At each front corner of a small soccer robot a flat feeler swings back when it meets a wall or the ball, and so opens an electrical contact. One piece must serve both corners, turned over: 4,000 a year. For the right corner, with x outward and y forward from the pivot:

- The pivot is a fixed neck, 4.7 across, with 1.9 between its shoulder and a washer.
- A fixed 3 mm post stands upright at (9.5, -10.5), through the feeler's level. It must end the swing at 35 to 40 degrees, clockwise from above.
- The feeler carries an M3 screw with a 7 mm washer at (6.2, -14.3). At rest only this washer may touch the post.
- A spring of 0.35 wire pulls with 0.5 N from (-25, -14), on a lever of about 6. Its loop hooks into the feeler, and current flows from spring to washer.
- The robot's deck ends at x 15. The feeler must reach at least 25 outward, and a 2 N push at its tip must move it.

A spring's current has to reach the washer, so the feeler is a piece of circuit board: FR4, whose copper is the lead. At 1.6 thick it has 0.3 play on the neck, and it is drilled and routed without a tool.

The pivot hole is 5.0. The post stands in a 12 mm hole centred at (12, -7), whose front rim meets it after 36 degrees and ends the swing. At rest the hole's rear rim would pass only 0.2 from the post. A second hole of 4.8 round the post cuts it back to 0.9, so the washer always touches first.

The spring hooks into a 1.5 hole at (-13.5, -3.9). The tip lies 30 outward and 35 from the pivot, so 0.5 × 6/35 = 0.09 N there starts the swing. The two front corners are rounded by 6.

The model, in CadQuery:

```python
"""Side bumper."""

import math
import cadquery as cq

WASHER_D = 7
M3_HOLE = 3.2
LAMINATE = 1.6
SLEEVE_HOLE = 5
BUMPER_OUTLINE = [(-16, -5), (-15, 3.5), (6, 13.5), (17.5, 9.5), (30.5, -18.5), (25, -20), (15, -15.5), (8, -19.5), (2.5, -17.5), (0, -12.5)]
BUMPER_EYE, BUMPER_EYE_D = (12, -7), 12
BUMPER_POST = (9.5, -10.5)
CONTACT_ANGLE, CONTACT_REACH = 229, WASHER_D / 2 + 1.5  # the washer rests against the post
BUMPER_CONTACT = (BUMPER_POST[0] + CONTACT_REACH * math.cos(math.radians(CONTACT_ANGLE)), BUMPER_POST[1] + CONTACT_REACH * math.sin(math.radians(CONTACT_ANGLE)))
CONTACT_RELIEF = 4.8  # the eye is cut back round the post, under the washer, so that the post never rests on bare laminate
BUMPER_HOOK, HOOK_HOLE = (-13.5, -3.9), 1.5


def corners(body, *points):
    return body.edges("|Z").filter(lambda e: any(math.dist((e.Center().x, e.Center().y), p) < 0.01 for p in points))


bumper = cq.Workplane("XY").polyline(BUMPER_OUTLINE).close().extrude(LAMINATE)
bumper = corners(bumper, *BUMPER_OUTLINE[2:4]).fillet(6)
bumper = corners(bumper, *BUMPER_OUTLINE[:2], *BUMPER_OUTLINE[5:]).fillet(2)
bumper = corners(bumper, BUMPER_OUTLINE[4]).fillet(1.2)

result = (
    bumper.faces(">Z").workplane(origin=(0, 0, 0))
    .pushPoints([(0, 0)]).hole(SLEEVE_HOLE)
    .pushPoints([BUMPER_EYE]).hole(BUMPER_EYE_D)
    .pushPoints([BUMPER_POST]).hole(CONTACT_RELIEF)
    .pushPoints([BUMPER_CONTACT]).hole(M3_HOLE)
    .pushPoints([BUMPER_HOOK]).hole(HOOK_HOLE)
)
```
